A worm gearbox drives a positioner's spindle through a pinion, and this bracket carries it above a shelf. With the pinion's axis as origin, y towards the spindle and z up from the shelf, the gearbox seats at z = 51 with a 60 mm pilot and M6 screws at (±42, -40) and (±43, 24). The shelf is 100 mm wide from y = -75, with M8 threads at (±40, -15) and (±20, -44) and an 8 mm dowel at (40, 3). The pinion, 50 mm over its tips, meets a 140 mm gear at y = 90 whose teeth lie at z = 18 to 36, and its place must adjust by 0.2 mm each way. Tooth forces peak at 3.3 kN sideways and 1.2 kN apart; guard sheets screw to both sides with M4 at y = -51 and 2, z = 30. Ten a year.

Gear and gearbox overlap in plan, so the bracket must reach over the gear. I mill it from a block of S235: at ten a year that needs no pattern, and the pilot bore and both seats come out true to each other.

The block is 100 x 110 x 51 mm. Behind y = 12 everything below z = 39 is cut away, which leaves a 12 mm flange 3 mm above the teeth and opens the bore for the mesh. The 60 mm bore goes right through, so the pinion drops in from above with its gearbox.

The dowel hole is the pivot. It lies 40 mm to the side of the pinion, so a small swing moves the pinion straight towards the gear. At 0.2 mm there, the furthest M8 screw moves 0.4 mm, within its 9 mm hole. Deep counterbores leave 30 mm under the heads. The gearbox covers these heads, so the mesh is set in steps: measure the play with the gearbox on, lift it off, slacken the M8 screws, swing the bracket against a dial gauge in the bore, tighten, and measure again. Each 0.1 mm towards the gear takes out 0.07 mm of play.

Three pockets 18 mm deep in the front leave two 6 mm ribs.

CAD program (CadQuery, mm):

```python
"""Turn bracket. The pinion's axis is the origin."""

import cadquery as cq

LEAD_IN = 0.8  # chamfer on turned edges and bore mouths
DOWEL_D = 8
PITCH = {3: 0.5, 4: 0.7, 5: 0.8, 6: 1, 8: 1.25, 10: 1.5, 12: 1.75, 16: 2}
CLEAR = {3: 3.4, 4: 4.5, 5: 5.5, 6: 6.6, 8: 9, 10: 11, 12: 13.5, 16: 17.5}
SINK = {4: 8, 5: 10, 6: 11, 8: 14, 10: 18}  # counterbores for socket heads
TURN_BOX = dict(pilot=60, holes=[(40, 42), (40, -42), (-24, 43), (-24, -43)])
BEAM = 110
MODULE = 2.5
GEAR_TEETH = 54
PINION_TEETH = 18
PINION_Y = -MODULE * (GEAR_TEETH + PINION_TEETH) / 2
SHELF_W = 100
SHELF_FRONT = -165
SHELF_TOP = 46
SHELF_GUSSET_X = 17
BRACKET_TOP, BRACKET_FLANGE, BRACKET_SOLE, BRACKET_POCKET, BRACKET_HEEL, BRACKET_RIB = 97, 12, 8, 18, -78, 6
BRACKET_SCREWS = [(s * x, y) for s in (-1, 1) for x, y in ((40, -105), (20, -134))]
BRACKET_DOWEL = (40, 3)  # from the pinion: the bracket swings about it, 0.2 each way at the pinion, to take the play out of the mesh
GEAR_GUARD_Z = 76
GEAR_GUARD_SCREW_Y = (-141, -88)
BOTH = (-1, 1)


def brick(x0, x1, y0, y1, z0, z1):
    return cq.Workplane("XY").box(x1 - x0, y1 - y0, z1 - z0, centered=False).translate((x0, y0, z0))


def tap_drill(d):
    return round(d - PITCH[d], 1)


def blind_taps(places, d, depth):
    """Thread to depth, and the core hole two pitches further."""
    return places.cboreHole(tap_drill(d), d, depth, depth + 2 * PITCH[d])


BRACKET_H, BRACKET_GRIP = BRACKET_TOP - SHELF_TOP, 30
TURN_BOX_SCREWS = [(y, -x) for x, y in TURN_BOX["holes"]]  # the gearbox stands with its nose to the front
BRACKET_BAYS = [(-SHELF_W / 2 - 10, -SHELF_GUSSET_X - BRACKET_RIB / 2), (BRACKET_RIB / 2 - SHELF_GUSSET_X, SHELF_GUSSET_X - BRACKET_RIB / 2), (SHELF_GUSSET_X + BRACKET_RIB / 2, SHELF_W / 2 + 10)]

half, front, back = SHELF_W / 2, SHELF_FRONT - PINION_Y, -BEAM / 2 - PINION_Y
top = cq.Workplane("XY", origin=(0, 0, BRACKET_H))

bracket = brick(-half, half, front, back, 0, BRACKET_H)
bracket = bracket.cut(brick(-half, half, BRACKET_HEEL - PINION_Y, back, 0, BRACKET_H - BRACKET_FLANGE))  # the gear turns under this flange
for left, right in BRACKET_BAYS:  # three pockets leave two ribs
    bracket = bracket.cut(
        brick(left, right, front, front + BRACKET_POCKET, BRACKET_SOLE, BRACKET_H - BRACKET_FLANGE)
        .edges("|Y").fillet(5.5)
    )

# A bored seat with a lead-in.
bracket = (
    bracket.copyWorkplane(top).pushPoints([(0, 0)]).hole(TURN_BOX["pilot"])
    .faces(">Z").edges("%CIRCLE").chamfer(LEAD_IN)
)

bracket = (
    bracket.copyWorkplane(top)
    .pushPoints([(x, y - PINION_Y) for x, y in BRACKET_SCREWS])
    .cboreHole(CLEAR[8], SINK[8], BRACKET_H - BRACKET_GRIP)
)
bracket = blind_taps(bracket.copyWorkplane(top).pushPoints([p for p in TURN_BOX_SCREWS if p[1] < 0]), 6, 12)
bracket = bracket.copyWorkplane(top).pushPoints([p for p in TURN_BOX_SCREWS if p[1] > 0]).hole(6, BRACKET_FLANGE)
bracket = bracket.cut(cq.Workplane("XY").center(*BRACKET_DOWEL).circle(DOWEL_D / 2).extrude(12))
for s in BOTH:
    side = cq.Workplane(cq.Plane((s * half, -PINION_Y, GEAR_GUARD_Z - SHELF_TOP), (0, 1, 0), (s, 0, 0)))
    bracket = blind_taps(bracket.copyWorkplane(side).pushPoints([(y, 0) for y in GEAR_GUARD_SCREW_Y]), 4, 8)

result = bracket
```
